Small wheels guide a wall printer's carriage and trolley along slotted aluminium profiles, and 3,600 of them are needed a year. The slot is 8 mm wide, with 1 mm chamfers at 45° that open it to 10 mm at the profile's face; the wheel's axle is parallel to that face, 12.5 mm outside it. On one side the axles are fixed; on the other they are set in toward the profile at assembly, the carriage's by eccentric bushes and the trolley's by jack screws. Two ball bearings, 6 × 19 × 6 mm, sit in each wheel with a 1 mm shim between their inner rings. The wheel must guide sideways too, without play, under about 95 N radially and 25 N axially at up to 0.6 m/s, and under 190 N axially for an instant when the trolley starts, dry and in plaster dust.

The profile's chamfers are the track, so the wheel gets matching 45° flanks. At 29 mm diameter it reaches 2 mm into the slot. Its flat land is 6.1 mm wide, narrower than the slot, so only the flanks touch. They are 0.04 mm wider on each side than an exact fit. That alone doesn't take out the play, for extruded profiles vary by more; the adjustable axles are set in until the wheels grip.

Acetal runs dry and doesn't wear the anodised chamfers as steel would. At 0.6 m/s on a 12.5 mm rolling radius the wheel turns at about 460 rpm, which is easy for the bearings.

The wheel is 13 mm wide: two bearings and a 1 mm rib between them that matches the shim. Each seat is 0.09 mm under the bearing and is turned from its own side, with a lead-in. Turning from rod needs no mould. A start of the trolley puts 190 × √2 = 270 N on a flank; whether that dents it is to be tested.

The part in OpenSCAD (millimetres):

```openscad
// Guide wheel. Its 45 degree flanks run on the chamfers of a profile's slot.

$fn = 96;

SLOT_W = 8;
SLOT_V = 1;
WHEEL_D = 29;
WHEEL_RIB = 1;
WHEEL_OFFSET = 12.5;
WHEEL_BEARING = [6, 19, 6];
WHEEL_W = 2 * WHEEL_BEARING[2] + WHEEL_RIB;  // a guide wheel has a bearing on each side of its rib
BEARING_GRIP = 0.09;
WHEEL_PRELOAD = 0.04;  // the guide wheels are set so far into their slots
WHEEL_LAND = SLOT_W / 2 + SLOT_V - (WHEEL_D / 2 - WHEEL_OFFSET) + WHEEL_PRELOAD;

// Revolves an outline of (radius, z) about z.
module turned(outline) {
    rotate_extrude()
        polygon(outline);
}

// A bearing's seat, as (radius, z) from the wheel's face down to its rib.
function guide_wheel_seat() =
    let (r = (WHEEL_BEARING[1] - BEARING_GRIP) / 2, h = WHEEL_W / 2)
    [[r + 0.4, h], [r, h - 0.4], [r, WHEEL_RIB / 2], [WHEEL_BEARING[1] / 2 - 1.5, WHEEL_RIB / 2]];

r = WHEEL_D / 2;
h = WHEEL_W / 2;
half = concat([[r, WHEEL_LAND], [r - h + WHEEL_LAND, h]], guide_wheel_seat());

turned(concat(half, [for (i = [len(half) - 1 : -1 : 0]) [half[i][0], -half[i][1]]]));
```
